In a wafer robot, the column's wires and a hose pass down through a hollow gear. The gear's inner shaft spins at up to 3,000 rpm, while the wires turn only with the column. Something must keep the two apart.

Heights are from the top face of the clamp disc, which turns with the column:

- Clamp disc: 17 mm bore, 14 mm long, open at both ends. The part is fitted from above.
- Spinning shaft: 19 mm bore, from 22 to 66 mm below the datum. The part must not touch it.
- Wires and plugs, passed through one at a time, need at least 14 mm clear.
- The wires twist and rub by up to half a turn each way, day and night.
- It must not work loose, since it cannot be reached without dismantling the column.
- Quantity: 300 a year.

Wires rub on this tube for years, so I turn it from acetal, which is smooth and needs no coating. The bore is 14.5 mm. The tube is 16.9 mm outside, which leaves a 1.2 mm wall and 1.05 mm of air to the spinning shaft.

It is 68 mm long under its flange, and so ends 2 mm past the fast shaft.

Two things hold it. A 17.08 mm band presses into the 17 mm bore, and a 17.6 mm barb springs out 0.2 mm below the disc. A 2.3 mm long cone leads the barb in. Passing the bore squeezes it by 0.6 mm, or 3.4%, which acetal survives. A 24 mm flange stops it from above, and both mouths are chamfered for the wires.

The part in OpenSCAD (millimetres):

```openscad
// Cable sleeve. z = 0 is its lower end; the clamp disc's top face, from which the brief measures, is at z = 68.

$fn = 96;

bore_d = 14.5;
bore_chamfer_bottom = 0.5;
bore_chamfer_top = 0.6;

sleeve_d = 16.9;
taper_z = 51;

ridge_d = 17.6;
ridge_z = 53.3;
ridge_top = 53.8;

neck_d = 17.08;

disc_d = 24;
disc_z = 68;
height = 70;

rotate_extrude()
    polygon([
        [bore_d / 2, bore_chamfer_bottom],
        [bore_d / 2 + bore_chamfer_bottom, 0],
        [sleeve_d / 2, 0],
        [sleeve_d / 2, taper_z],
        [ridge_d / 2, ridge_z],
        [ridge_d / 2, ridge_top],
        [neck_d / 2, ridge_top],
        [neck_d / 2, disc_z],
        [disc_d / 2, disc_z],
        [disc_d / 2, height],
        [bore_d / 2 + bore_chamfer_top, height],
        [bore_d / 2, height - bore_chamfer_top]
    ]);
```
